- Joins the first rivet of a window winder's push chain to the plate on the sash.
- Datum: the rivet's axis. y points to the sash, x across the chain with the links' backs at negative x.
- Rivet: 8.3 mm between head and foot, 4 mm thick, but 3 mm over the last 0.8 mm at the foot end, which is the lower one (negative z). It is fixed in this part.
- First chain link: 6.4 mm wide, turning on the rivet. Its back is 0.8 mm strip, outer face at x = -6.1, ending at y = -0.035. Under push the joint must not fold toward the backs.
- Sash plate: flat, 44 × 20 × 2 mm, square to y, fixed to this part for good.
- Shut, it stands in an opening from x = -7.3 to +4.9.
- Pull 250 N, push 75 N. Rain and condensation; 60,000 a year.

Two demands shape this part: a fork round the first link, and something for that link's back to push against.

It is a clevis of 0.8 mm quarter-hard 304 stainless strip. Two ears, 8.3 mm over the outside, leave 6.7 mm for the 6.4 mm link. A web 10 mm from the rivet gives a flat face for the sash plate, to which it is laser welded along each ear. The upper hole is 4 mm and the lower 3 mm, to suit the rivet's shoulder. Half of 250 N on the lower hole is 125/(3 × 0.8) = 52 MPa of bearing.

From the web a heel 3 mm wide bends back to the rivet, in line with the link's back and 0.07 mm from its end. It closes under push and stops the joint. Even the whole 75 N on its 3 × 0.8 mm end is only 31 MPa. Its bend is worked harder: the heel's middle stands 1.2 mm outside the web's flat, where the sash plate backs it, and 75 × 1.2 = 90 N·mm on 3 × 0.8²/6 = 0.32 mm³ is 281 MPa. Annealed 304 yields at about 210 MPa, quarter-hard at about 515 MPa, so the strip must be quarter-hard.

The blank is pierced flat, then ears and heel are bent over a mandrel. Bending alone won't hold the 0.07 mm gap, so the heel's end is coined to length last, with the part located by its rivet holes. Reliefs beside the heel free its bend.

The part in FreeCAD (millimetres):

```python
"""End link. A clevis on the first rivet, its web toward the sash. The first link's back butts on its heel."""

import FreeCAD as App
import Part
from FreeCAD import Vector

STRIP = 0.8
BACK = 6.1
TAB = 4.6
OUTER_W = 8.3
LINK_GAP = 0.07  # from the heel's coined end to the first link's back; under push the link's play on the rivet takes up 0.05 of it
RIVET_D = 4
TAIL_D = 3
EAR_L, EAR_BACK, EAR_FRONT = 10, 6.6, 4.4
HEEL_W = 3


def rounded(points, width):
    """A prism, centred on XY, from (x, y) or (x, y, corner radius)."""
    corners = [Vector(p[0], p[1], -width / 2) for p in points]
    body = Part.Face(Part.makePolygon(corners + corners[:1])).extrude(Vector(0, 0, width))
    for x, y, radius in (p for p in points if len(p) == 3):
        edges = [
            e
            for e in body.Edges
            if all(abs(v.X - x) < 1e-5 and abs(v.Y - y) < 1e-5 for v in e.Vertexes)
        ]
        body = body.makeFillet(radius, edges)
    return body


link = rounded(
    [
        (-EAR_BACK, EAR_L),
        (-EAR_BACK, -TAB + 0.8, 0.8),
        (EAR_FRONT - 2, -TAB + 0.8, 1),
        (EAR_FRONT, -1.5, 1),
        (EAR_FRONT, EAR_L),
    ],
    OUTER_W,
)
web_edges = [
    e
    for e in link.Edges
    if e.BoundBox.XLength > 1 and all(abs(v.Y - EAR_L) < 1e-5 for v in e.Vertexes)
]
link = link.makeFillet(2 * STRIP, web_edges)

inner_w = OUTER_W - 2 * STRIP
channel = Part.makeBox(20, 20, inner_w, Vector(-10, EAR_L - STRIP - 20, -inner_w / 2))
channel = channel.makeFillet(STRIP, [e for e in channel.Edges if e.BoundBox.XLength > 1])
link = link.cut(channel)

for d, side in ((RIVET_D, 1), (TAIL_D, -1)):
    link = link.cut(Part.makeCylinder(d / 2, OUTER_W, Vector(0, 0, 0), Vector(0, 0, side)))

root = 2 * STRIP - BACK
# relief of the heel's bend
relief_w = OUTER_W - 4 * STRIP
link = link.cut(
    Part.makeBox(10, 2 * STRIP, relief_w, Vector(root - 10, EAR_L - 2 * STRIP, -relief_w / 2))
)
# heel
heel = rounded(
    [
        (root + 1, EAR_L),
        (-BACK, EAR_L, 2 * STRIP),
        (-BACK, LINK_GAP / 2),
        (STRIP - BACK, LINK_GAP / 2),
        (STRIP - BACK, EAR_L - STRIP, STRIP),
        (root + 1, EAR_L - STRIP),
    ],
    HEEL_W,
)

result = link.fuse(heel).removeSplitter()
Part.show(result)
```
